Behind the fan of a rowing machine stands a sloping strut that carries both pedals and the front end of the seat's rail. Take the pedals' pivot as datum, 124 mm above the floor: the strut leans forward at 57 degrees to the floor, and stands on a plate whose top is 7 mm above it. Two 20 mm steel bars cross it, one at the datum and one 85 mm further down. Its top meets a 30 mm square cross beam whose centre is 188 mm up the slope. Hinge plates 82 mm apart flank it. A thin sensor lead enters from the rear through a 12 mm grommet, 27 mm up the slope from the datum, and goes on up through the beam. Each pedal pushes with 400 N square to the strut, 146 mm from its middle, while the rail's hinge, 123 mm behind the datum and 42 mm above it, presses down with 920 N. Yearly need: 20,000.

The load is bending from the pedals and the hinge, plus twist when one foot pushes harder. A closed section suits both, and leaves a way for the lead inside. I take 60 x 30 x 2 box tube in S235, sawn from stock and drilled in a jig.

The 60 mm side lies across the machine. Each 20 mm bar is then welded at two walls 60 mm apart, which holds it against the pedals' levers, and the tube still fits between the hinge plates. Stress with pedals and hinge together is estimated at 90 MPa, to be tested, against 235 MPa yield.

The top is cut square, 173 mm up the slope from the datum, where it butts on the beam. The foot is bevelled at 57 degrees, so that it stands flat on its plate for welding. A 12 mm hole in the rear wall takes the grommet.

CAD program (CadQuery, mm):

```python
"""Leg. The origin is the pedals' pivot, in the middle of the tube; x runs down the strut, and z out through its rear wall."""

from math import cos, radians, sin, tan
import cadquery as cq

TILT, AXLE_HEIGHT = 3, 280  # the rail rises to the rear
LEG, LEG_ANGLE, LEG_TOP, PIVOT_AT, REST = (60, 30, 2), 60, 173, (436, -179), 85
BOSS_D = 20
SOLE_FLOOR = 4
SOLE_PLATE = (46, 72, 3)
LEAD_HOLE = 12
LEAD_AT = -27

PIVOT_HEIGHT = AXLE_HEIGHT + PIVOT_AT[0] * sin(radians(TILT)) + PIVOT_AT[1] * cos(radians(TILT))
LEG_FOOT = (PIVOT_HEIGHT - SOLE_FLOOR - SOLE_PLATE[2]) / sin(radians(LEG_ANGLE - TILT))


def box_tube(section, start, end, r=None):
    """Along x."""
    w, h, wall = section
    r = r or 1.5 * wall
    plane = cq.Workplane("YZ", origin=(start, 0, 0))
    outer = plane.rect(w, h).extrude(end - start).edges("|X").fillet(r)
    inner = plane.rect(w - 2 * wall, h - 2 * wall).extrude(end - start).edges("|X").fillet(r - wall)
    return outer.cut(inner)


# the foot is cut off level with the floor
h = LEG[1]
run = h / tan(radians(LEG_ANGLE - TILT))
below_foot = (
    cq.Workplane("XZ")
    .polyline([(LEG_FOOT - run, -h), (LEG_FOOT + 2 * h, -h), (LEG_FOOT + 2 * h, h), (LEG_FOOT + run, h)])
    .close()
    .extrude(LEG[0], both=True)
)

bosses = cq.Workplane("XZ").pushPoints([(0, 0), (REST, 0)]).circle(BOSS_D / 2).extrude(LEG[0], both=True)
lead = cq.Workplane("XY").center(LEAD_AT, 0).circle(LEAD_HOLE / 2).extrude(LEG[1])

result = box_tube(LEG, -LEG_TOP, LEG_FOOT + LEG[1]).cut(below_foot).cut(bosses).cut(lead)
```
